This insulating post holds a 600 V busbar 40 mm above an earthed plate and grips two identical brass inserts on its axis, with their threaded mouths flush at Z = 0 and Z = 40. From its mouth each insert runs inward 11 mm as a 10 mm hexagon (corners R0.5, one pair of opposite corners on a line 12° from X towards Y), then 4 mm as a 17 mm round head with R0.8 edges and an R0.2 root. We need 200,000 a year, V-0 and good to 120 °C, with 14 mm of creepage; each must take 15 N m at either insert while held by a 41 mm open spanner, 12.4 kN of pull on an insert, and if possible 5,000 N sideways at the top.

The compound must stay stiff under a clamped screw at 120 °C, so I use BMC, a thermoset, compression moulded round both inserts.

The wall round a moulded-in head should be at least half its diameter, 8.5 mm. Barrels 33.5 mm across at the ends, with 3° of draft, give 8.8 mm.

A collar from Z = 15 to 25 carries two flats 40.5 mm apart for the spanner. Its 42.3 mm corners cannot turn through the jaws. The mould parts at the collar's lower edge, and the collar drafts 1° upward from there, so no slides are needed. The surface path from face to face is about 48 mm.

R3.5 rims leave a seat 27 mm across. Pushed sideways, the seat's edge and the compound over the insert's head crush at about 3.3 kN, short of the 5 kN. A wider barrel would cure it, for about half as much compound again.

CAD program (CadQuery, mm):

```python
"""Body."""

from math import atan2, cos, radians, sin, tan
import cadquery as cq

HEIGHT = 40
END_D = 33.5
BARREL_DRAFT = 3
RIM_R = 3.5
ROOT_R = 0.8  # usual inside radius of a thermoset
COLLAR_D = 40.5  # across the arcs, and across the flats
COLLAR_H = 10
COLLAR_DRAFT = 1
COLLAR_EDGE_R = 0.4
FLAT_W = 12.5
CORNER_R = 0.6
BARREL_H = (HEIGHT - COLLAR_H) / 2  # the mould parts at the collar's lower edge
INSERT_AF = 10
INSERT_CORNER_R = 0.5
INSERT_L = 15  # leaves 10 mm of insulation between the heads
INSERT_TURN = 12  # of the hexagon against the collar's flats
HEAD_D = 17  # its shoulder of 140 mm2 holds 15 kN in the compound
HEAD_H = 4
HEAD_EDGE_R = 0.8  # leaves no sharp notch in the compound
HEAD_ROOT_R = 0.2
HEX_L = INSERT_L - HEAD_H
UPPER_SEAT = cq.Location((0, 0, HEIGHT), (0, 0, 1), INSERT_TURN)
LOWER_SEAT = cq.Location((0, 0, 0), (0, 0, 1), INSERT_TURN) * cq.Location(
    (0, 0, 0), (1, 0, 0), 180
)


def insert_outside():
    """The hexagon stops the insert turning, and the head stops it pulling out."""
    head = (
        cq.Workplane("XY", origin=(0, 0, -HEX_L))
        .circle(HEAD_D / 2)
        .extrude(-HEAD_H)
        .edges("%CIRCLE")
        .fillet(HEAD_EDGE_R)
    )
    reach = 0.6 * INSERT_AF  # just beyond the hexagon's corners
    hexagon_root = cq.selectors.BoxSelector(
        (-reach, -reach, -HEX_L - 0.1), (reach, reach, -HEX_L + 0.1), boundingbox=True
    )
    return (
        cq.Workplane("XY")
        .polygon(6, INSERT_AF / cos(radians(30)))
        .extrude(-HEX_L)
        .edges("|Z")
        .fillet(INSERT_CORNER_R)
        .union(head)
        .edges(hexagon_root)
        .fillet(HEAD_ROOT_R)
    )


def body_outside():
    """The drum, drafted both ways from the parting."""
    collar_r = COLLAR_D / 2
    corner_y = FLAT_W / 2
    blend_angle = 2 * atan2(FLAT_W, COLLAR_D)
    blend_x, blend_y = collar_r * cos(blend_angle), collar_r * sin(blend_angle)
    root_r = END_D / 2 + BARREL_H * tan(radians(BARREL_DRAFT))

    # Collar: two arcs that run out on tangents to two spanner flats
    profile = (
        cq.Sketch()
        .segment((blend_x, -blend_y), (collar_r, -corner_y))
        .segment((collar_r, -corner_y), (collar_r, corner_y))
        .segment((collar_r, corner_y), (blend_x, blend_y))
        .segment((-blend_x, -blend_y), (-collar_r, -corner_y))
        .segment((-collar_r, -corner_y), (-collar_r, corner_y))
        .segment((-collar_r, corner_y), (-blend_x, blend_y))
        .arc((blend_x, blend_y), (0, collar_r), (-blend_x, blend_y))
        .arc((blend_x, -blend_y), (0, -collar_r), (-blend_x, -blend_y))
        .assemble()
        .vertices("<X")
        .fillet(CORNER_R)
        .reset()
        .vertices(">X")
        .fillet(CORNER_R)
        .reset()
    )
    collar = (
        cq.Workplane("XY", origin=(0, 0, BARREL_H))
        .placeSketch(profile)
        .extrude(COLLAR_H, taper=COLLAR_DRAFT)
        .edges(">Z")
        .fillet(COLLAR_EDGE_R)
    )

    # Barrels, blended into the collar and rounded at their rims
    barrel = (
        cq.Workplane("XY", origin=(0, 0, BARREL_H + COLLAR_H))
        .circle(root_r)
        .extrude(BARREL_H, taper=BARREL_DRAFT)
    )
    return (
        collar.union(barrel)
        .union(barrel.mirror("XY", (0, 0, HEIGHT / 2)))
        .edges()
        .filter(lambda e: e.IsClosed() and 1 < e.Center().z < HEIGHT - 1)
        .fillet(ROOT_R)
        .faces("<Z or >Z")
        .edges()
        .fillet(RIM_R)
    )


result = (
    body_outside()
    .cut(cq.Workplane(obj=insert_outside().val().moved(UPPER_SEAT)))
    .cut(cq.Workplane(obj=insert_outside().val().moved(LOWER_SEAT)))
)
```
